An aluminium drive housing runs into a shock absorber at each end of its stroke. Its end faces need protection, and the same piece should fit both ends. Datum: cylinder bore axis, y to the back, z up; mm.

- The absorber's 20 mm buffer strikes at (−57, 75.5) with 4.5 kN on average; a nickel-plated C45 steel ring, its face 28 in outside diameter, then lands round it.
- Behind that point the housing has a hollow, 24 wide and 14 high.
- M4 threads in the housing at (−48, 91) and (−72, 53.5); nothing may stand proud of the struck face.
- The cylinder's cover strip runs past on a face leaning 30° from upright, 51.5 from the axis; the strip's outside is at 52.7.
- The slide's front is at y = −40.5; the housing's cover is flush with y = −80, z = 16 and z = 100.
- Indoor air, no paint. 800 a year.

The plate has to spread a blow over soft aluminium and stay clean without a coating, so I use 304 stainless, laser cut, 6.35 mm thick.

The worst spot is over the hollow. Treating a strip as wide as the buffer as a beam across the 14 mm gap, bending is (4,500 × 14 / 8) / (20 × 6.35² / 6) = 59 MPa, well under yield.

The outline follows the neighbours. It is flush with the cover at front, top and bottom, with 4 mm front corners, and stops 0.3 mm short of the slide. A leaning cut 53.5 mm from the bore axis clears the cover strip by 0.8 mm.

Two countersunk M4 holes keep the heads below the face. The two ends of the housing are mirror images, so I countersink both faces. With its other face outward, the same plate fits the other end.

CAD program (build123d, mm):

```python
"""Stop plate. Countersunk from both faces, so that one piece serves at either end.

Here z = 0 lies 56 below the bore's axis, and x = 0 is the middle of the plate's thickness.
"""

import math
from build123d import *

BORE = 63
BORE_Z = 56
SLOT_ANGLE = 30  # the cylinder's slot, under the cover strip, points this far above the horizontal
CLEAR = {2: 2.4, 3: 3.4, 4: 4.5, 6: 6.6, 8: 9}  # ISO 273 medium
SLOT_FACE = 51.5  # the leaning face, from the bore's axis
GUIDE_Y = 12.5
SLIDE_W = 106
SLIDE_FRONT = GUIDE_Y - SLIDE_W / 2
DRIVER_FRONT = -80
DRIVER_BOTTOM = 72
DRIVER_TOP = 156
DRIVER_R = 4
STOP_T = 6.35
SEAM = 0.3
STOP_SCREWS = [(-48, 147), (-72, 109.5)]
STOP_CLEAR = 2
CSK_D = 9.2
SIN, COS = math.sin(math.radians(SLOT_ANGLE)), math.cos(math.radians(SLOT_ANGLE))
TO_LEFT = (0, -90, 0)
TO_RIGHT = (0, 90, 0)
ENDS = ((-1, TO_LEFT), (1, TO_RIGHT))  # the plate's two faces


def on_slot(across, out):
    """A point of the slot's frame as (y, z)."""
    return across * SIN - out * COS, BORE_Z + across * COS + out * SIN


def span(u0, u1, v0, v1, radius=0):
    """A rectangle between two pairs of limits."""
    with BuildSketch() as sketch:
        with Locations(((u0 + u1) / 2, (v0 + v1) / 2)):
            if radius:
                RectangleRounded(abs(u1 - u0), abs(v1 - v0), radius)
            else:
                Rectangle(abs(u1 - u0), abs(v1 - v0))
    return sketch.sketch


def outline(*points):
    """A polygon through the points, face up."""
    turn = sum(a[0] * b[1] - b[0] * a[1] for a, b in zip(points, points[1:] + points[:1]))
    with BuildSketch() as sketch:
        Polygon(*(points if turn > 0 else points[::-1]), align=None)
    return sketch.sketch


def both_sides(*points):
    """The points of a section's right half, and their mirror images."""
    return [*points, *((-u, v) for u, v in reversed(points))]


def corners(sketch):
    """The vertices at which an outline has a kink."""
    kinks = []
    for vertex in sketch.vertices():
        ways = [e.tangent_at(k) for e in sketch.edges() for k in (0, 1) if (e @ k - Vector(vertex)).length < 1e-4]
        if abs(ways[0].dot(ways[1])) < 0.999:
            kinks.append(vertex)
    return kinks


def stop_outline():
    with BuildSketch() as plate:
        add(span(DRIVER_FRONT, SLIDE_FRONT - SEAM, DRIVER_BOTTOM, DRIVER_TOP))
        fillet(plate.vertices().group_by(Axis.X)[0], DRIVER_R)
        add(outline(*(on_slot(*p) for p in both_sides((BORE, 0), (BORE, SLOT_FACE + STOP_CLEAR)))), mode=Mode.SUBTRACT)
        fillet(corners(plate), 1.5)
    return plate.sketch


with BuildPart() as plate:
    with BuildSketch(Plane.YZ):
        add(stop_outline())
    extrude(amount=STOP_T / 2, both=True)
    with Locations(*(Location((s * STOP_T / 2, y, z), way) for s, way in ENDS for y, z in STOP_SCREWS)):
        CounterSinkHole(CLEAR[4] / 2, CSK_D / 2, STOP_T, counter_sink_angle=90)

result = plate.part
```
